- Holds the end of the line that pulls a catapult's carriage.
- Datum: underside of the carriage deck, on the centre line, at the front of the side plates.
- The 8 mm braided line ends in a spliced eye. It runs forward with its centre 13 mm below the deck and pulls 825 N at most.
- The deck has two M5 clearance holes, 14 mm either side and 6 mm ahead of the datum. The push arm's foot above it is threaded to match.
- The rail's top passes 26 mm below the deck. Slots in the rail's top and floor let a long 3 mm key through from below, 14 mm either side of centre.
- An 11 mm axle crosses 29 mm behind the datum and 11 mm below the deck. Rollers start 25.8 mm either side of centre.
- A buffer stops the carriage 14 mm ahead of the datum.
- The eye must not come off when the line goes slack, but must be replaceable.
- Needed: 200 a year, for outdoor use.

An eye needs a post to pull on and something to keep it there. The block is a 4 mm floor with an 8 mm bollard standing on it. The bollard reaches up to the deck, so the deck shuts the eye in. Taking out two screws, with a long key through the rail's slots, frees it.

The floor's top is 17 mm below the deck, so the 8 mm line lies on it at the right height. The pull then acts only 4 mm above the bollard's root: 825 × 4 = 3.3 N·m on 50 mm³, or 66 MPa. 6061-T6 is ample, and the bollard is milled in one piece with the floor.

Two pillars, 11.5 × 13 mm, carry the screws up to the deck and leave 17 mm between them for the line. The block is 21 mm high, which leaves 5 mm over the rail, or about 2 mm under the screws' heads. Behind the bollard its corners are cut back, and it ends clear of the axle.

CAD program (build123d, mm):

```python
"""Tow block. A floor with two pillars and a bollard; the deck shuts the tow line's eye in.

The origin is on the rail's top, 26 mm below the brief's datum; y runs to the rear and z up to the deck.
"""

from build123d import *

CLEAR = {3: 3.4, 4: 4.5, 5: 5.5, 6: 6.6, 10: 10.5}
BOLLARD_D = 8
BRACKET_Y = 86
BRACKET_T = 10
BUSH_T = 3
SIDE_SPRING = dict(wire=2.6, outer=17.5, active_coils=11, free_length=70, fitted_length=68)
TOP_SPRING = dict(wire=3.2, outer=18, active_coils=14, free_length=109, fitted_length=107)
TIE_T = 5
PAD_L = 28
SEAT_T = 2
BLOCK_YS = (29, 90)
BLOCK_L = 28
TIE_Y = BRACKET_Y + BRACKET_T + SIDE_SPRING["fitted_length"]
TOP_SEAT_Y = BLOCK_YS[0] + BLOCK_L / 2 + BUSH_T + TOP_SPRING["fitted_length"]
SIDE_PAD_FACE, TOP_PAD_FACE = TIE_Y + TIE_T + PAD_L, TOP_SEAT_Y + SEAT_T + PAD_L
NOSE_Y = TOP_PAD_FACE - SIDE_PAD_FACE
PLATE_TOP = 26
ARM_FOOT_W = 40
ARM_FOOT_SCREW_X, ARM_FOOT_SCREW_YS = 14, (-6, 38)
TOW_H, TOW_FLOOR, TOW_PILLAR_W, TOW_PILLAR_L, BOLLARD_Y = 21, 4, 11.5, 13, 9
SIDES = (1, -1)


def hole(d, at, way, depth):
    add(Solid.make_cylinder(d / 2, depth, Plane(at, z_dir=way)), mode=Mode.SUBTRACT)


def rounded(corners):
    """A face from corners (u, v) or (u, v, radius)."""
    with BuildSketch() as face:
        with BuildLine():
            Polyline(*[c[:2] for c in corners], close=True)
        make_face()
        for c in corners:
            if len(c) > 2:
                fillet(face.vertices().sort_by_distance((*c[:2], 0))[0], c[2])
    flat = face.sketch.face()
    return flat if flat.normal_at().Z > 0 else -flat


ARM_FOOT_SCREWS = [(side * ARM_FOOT_SCREW_X, y) for y in ARM_FOOT_SCREW_YS for side in SIDES]

half, floor, back = ARM_FOOT_W / 2, PLATE_TOP - TOW_H, BOLLARD_Y + BOLLARD_D
with BuildPart() as piece:
    with BuildSketch(Plane.XY.offset(floor)):
        add(rounded([(-half, NOSE_Y, 4), (half, NOSE_Y, 4), (half, BOLLARD_Y - 4, 8), (BOLLARD_D, back, 8), (-BOLLARD_D, back, 8), (-half, BOLLARD_Y - 4, 8)]))
    extrude(amount=TOW_FLOOR)
    with BuildSketch(Plane.XY.offset(floor)):
        with Locations(*[(side * (half - TOW_PILLAR_W / 2), NOSE_Y + TOW_PILLAR_L / 2) for side in SIDES]):
            RectangleRounded(TOW_PILLAR_W, TOW_PILLAR_L, 4)
        with Locations((0, BOLLARD_Y)):
            Circle(BOLLARD_D / 2)
    extrude(amount=TOW_H)
    for x, y in ARM_FOOT_SCREWS[:2]:
        hole(CLEAR[5], (x, y, floor), (0, 0, 1), TOW_H)

result = piece.part
```
